- The cross panel of a tracked toy robot. It ties the body's walls together, reaches through both track loops to hold the side plates, and carries two circuit boards.
- Datum: the robot's centre, at this panel's underside; x sideways, y aft.
- Walls: x 27 to 30 each side, slots 51.2 × 3.2 mm.
- Side plates: x 47 to 50, notches 51.2 × 3 mm. Behind each, a member with M2.5 nuts at x ±44, y ±19 is drawn up from below.
- Above the 3 mm level: track cogs 1.3 mm away, a light diffuser 0.8 mm away.
- Lamp board: 40 mm round, against the underside, lamps upward; M2 screws at x ±23.5. A tab 10 mm wide runs to y −26 with a socket on top.
- Main board: hung 3 mm below; M2 screws at x ±19.5, y −15 and 30.
- A 40 N thumb pressing down on a side plate.
- 1,000 a year.

One flat panel can do all of this, so it is laser-cut from 3 mm birch plywood, the thickness that walls and side plates are slotted for. It is 100 mm wide, flush with the side plates' outer faces, and 51 mm long where it passes through. Between the walls it widens to y −30 and 36, and those shoulders set the walls' spacing.

A thumb on the outer end gives 40 × 20 = 800 N mm, or 10.5 MPa, at the wall. At most 480 N mm reaches the 16.5 mm strip behind the well: 19 MPa. The sheet's face grain must therefore run sideways, along x: that way three-ply birch bears some 60 MPa, the other way only about 10, and the panel could break under the thumb.

The lamps shine up through a 39 mm well. The 40 mm board overlaps its edge by 0.5 mm, which keeps most of the light in. An 11 mm slot lets the tab's socket through.

Six 3.4 mm holes take pressed-in threads for the boards. The four side screws are drilled and countersunk, since the cogs pass only 1.3 mm above.

The part in CadQuery (millimetres):

```python
"""Bridge. Runs through both walls into the side plates, carries two boards, and shields the lamps' well."""

import cadquery as cq

LEFT, RIGHT = 1, -1
SIDES = (LEFT, RIGHT)
BOTH = (1, -1)
BODY_W = 60
OVERALL_W = 100
PLY = 3  # birch plywood of the frame
THICK = 6
LEAD_IN = 0.8
M25_HOLE = 2.7
WALL_OUT = BODY_W / 2
WALL_IN = WALL_OUT - PLY
PLATE_IN = OVERALL_W / 2 - PLY
BRIDGE_W = 51
BRIDGE_Y = (-30, 36)  # between the walls
WELL_D, WELL_SLOT_W = 39, 11
SIDE_SCREW_X, SIDE_SCREW_Y = PLATE_IN - THICK / 2, 19  # under the track's upper run
SIDE_SCREWS = [(side * SIDE_SCREW_X, way * SIDE_SCREW_Y) for side in SIDES for way in BOTH]
MAIN_SCREWS = [(sx * 19.5, y) for sx in BOTH for y in (-15, 30)]
RING_SCREWS = [(23.5, 0), (-23.5, 0)]
SUNK_HEAD = {2: 4.48, 2.5: 5.6}
FRAME_THREAD = 2.5
BUSH_HOLE = {1.6: 3, 2: 3.4, 4: 5.5}

middle = cq.Workplane("XY", origin=(0, BRIDGE_Y[0], 0)).box(
    2 * WALL_IN, BRIDGE_Y[1] - BRIDGE_Y[0], PLY, centered=(True, False, False)
)
well_slot = cq.Workplane("XY", origin=(0, BRIDGE_Y[0], 0)).box(
    WELL_SLOT_W, -BRIDGE_Y[0], PLY, centered=(True, False, False)
)

bridge = (
    cq.Workplane("XY")
    .box(OVERALL_W, BRIDGE_W, PLY, centered=(True, True, False))
    .edges("|Z")
    .chamfer(LEAD_IN)
    .union(middle)
    .cut(well_slot)
    .faces(">Z")
    .workplane(origin=(0, 0, PLY))
    .hole(WELL_D)
    .pushPoints(MAIN_SCREWS + RING_SCREWS)
    .hole(BUSH_HOLE[2])
    .pushPoints(SIDE_SCREWS)
    .cskHole(M25_HOLE, SUNK_HEAD[FRAME_THREAD], 90)
)

result = bridge
```
